The axle for one track of a toy truck. All positions are in mm outward from the truck's middle plane.

- It lies in two open plastic notches, 1.6 wide, at 5.1 to 6.5 and 11.0 to 12.2.
- Between them sits a plastic crown gear with a hub from 6.54 to 10.34 and a 1.48 bore. Its hub stops against a face at 6.5 when pushed inward. Outward it may move 0.15 at most, or the teeth part.
- Outside, a plastic wheel has a 1.48 bore from 13.4 to 18.0. The belt loads it at 16.3 with 1.2 N.
- A post of 2.4 diameter stands on the middle plane.

Gear and wheel are fitted before the axle is laid in, and must pass 3.1 mN m between them. It runs at 170 rpm, dry, indoors. We use 400,000 a year.

The shaft runs from 4 to 18 mm, so it is 14 mm long. It fills both notches and the wheel's bore and stays clear of the middle post.

At 1.5 mm diameter it turns with 0.1 mm of play in the notches. The belt pulls 4.7 mm outside the outer notch's middle: 1.2 × 4.7 = 5.6 N mm, and 32 × 5.6 / (π × 1.5³) = 17 MPa, little for steel.

End thrust needs a stop. A collar, 2.8 mm across and 0.5 mm thick, stands at the outer end of the gear's hub. The gear is pressed on from the inner end until it meets the collar, which sets its place without a gauge. The collar's outer face then has 0.15 mm to the hull's wall.

At 400,000 a year the collar is upset on a cold header and not turned from thicker bar. The seats under gear and wheel are knurled to carry the torque, both ends have 0.2 mm lead-ins, and nickel keeps rust away. Smooth seats would have only 0.02 mm of interference, and a bore moulded 0.02 mm too wide would let them slip. The knurl is rolled, 1.55 mm over its crests, from 7 to 10 and from 14 to 17.5 mm; the lengths in the notches stay smooth. Even in that wide bore its 24 ridges stand 0.025 mm deep in the plastic. Under the gear, the shorter seat, they carry 3.1 / 0.75 = 4.1 N on 24 × 3 × 0.025 = 1.8 mm²: 2.3 MPa, little for the plastic.

CAD program (CadQuery, mm):

```python
"""Half shaft. z runs outward from its inner end, which lies 4 mm from the truck's middle plane."""

from math import radians, tan
import cadquery as cq

DRAFT = 0.7
LEAD = 0.2  # lead-in of the shaft's ends
DRIVE = (20.8, 8, 3.3)
AXLE_X, AXLE_Z, DRIVE_R = DRIVE
TUB_Y = 12.2
TUB_WALL = 1.1
TUB_TOP = 16.7
COLLAR_PLAY = 0.15
SHAFT_D = 1.5
SHAFT_Y = 4
SHAFT_LENGTH = 14
COLLAR_D, COLLAR_T = 2.8, 0.5
KNURLS = [(7, 10), (14, 17.5)]  # under gear and wheel, from the truck's middle plane
KNURL_D, KNURL_DEPTH, KNURL_RIDGES = 1.55, 0.07, 24  # over the crests; rolled from the plain shaft, whose metal rises out of the grooves
CROWN_HUB_END = TUB_Y - TUB_WALL - (TUB_TOP - AXLE_Z) * tan(radians(DRAFT)) - COLLAR_PLAY - COLLAR_T


def half_shaft_profile():
    """From the inner end outward. The crown gear is pressed on up to the collar."""
    r, collar = SHAFT_D / 2, CROWN_HUB_END - SHAFT_Y
    shoulder = [(r, collar), (COLLAR_D / 2, collar), (COLLAR_D / 2, collar + COLLAR_T), (r, collar + COLLAR_T)]
    return [(0, 0), (r - LEAD, 0), (r, LEAD), *shoulder, (r, SHAFT_LENGTH - LEAD), (r - LEAD, SHAFT_LENGTH), (0, SHAFT_LENGTH)]


shaft = cq.Workplane("XZ").polyline(half_shaft_profile()).close().revolve(360, (0, 0, 0), (0, 1, 0))

# Knurls: a band up to the crests, with grooves of 90 degrees along it
floor, reach = KNURL_D / 2 - KNURL_DEPTH, KNURL_DEPTH + 0.03
for start, end in KNURLS:
    plane = cq.Workplane("XY", origin=(0, 0, start - SHAFT_Y))
    band = plane.circle(KNURL_D / 2).extrude(end - start)
    groove = (
        cq.Workplane("XY")
        .polyline([(0, 0), (reach, -reach), (reach, reach)])
        .close()
        .extrude(end - start)
        .val()
    )
    grooves = plane.polarArray(floor, 0, 360, KNURL_RIDGES).eachpoint(
        lambda loc: groove.moved(loc), useLocalCoordinates=True
    )
    shaft = shaft.union(band).cut(grooves)

result = shaft
```
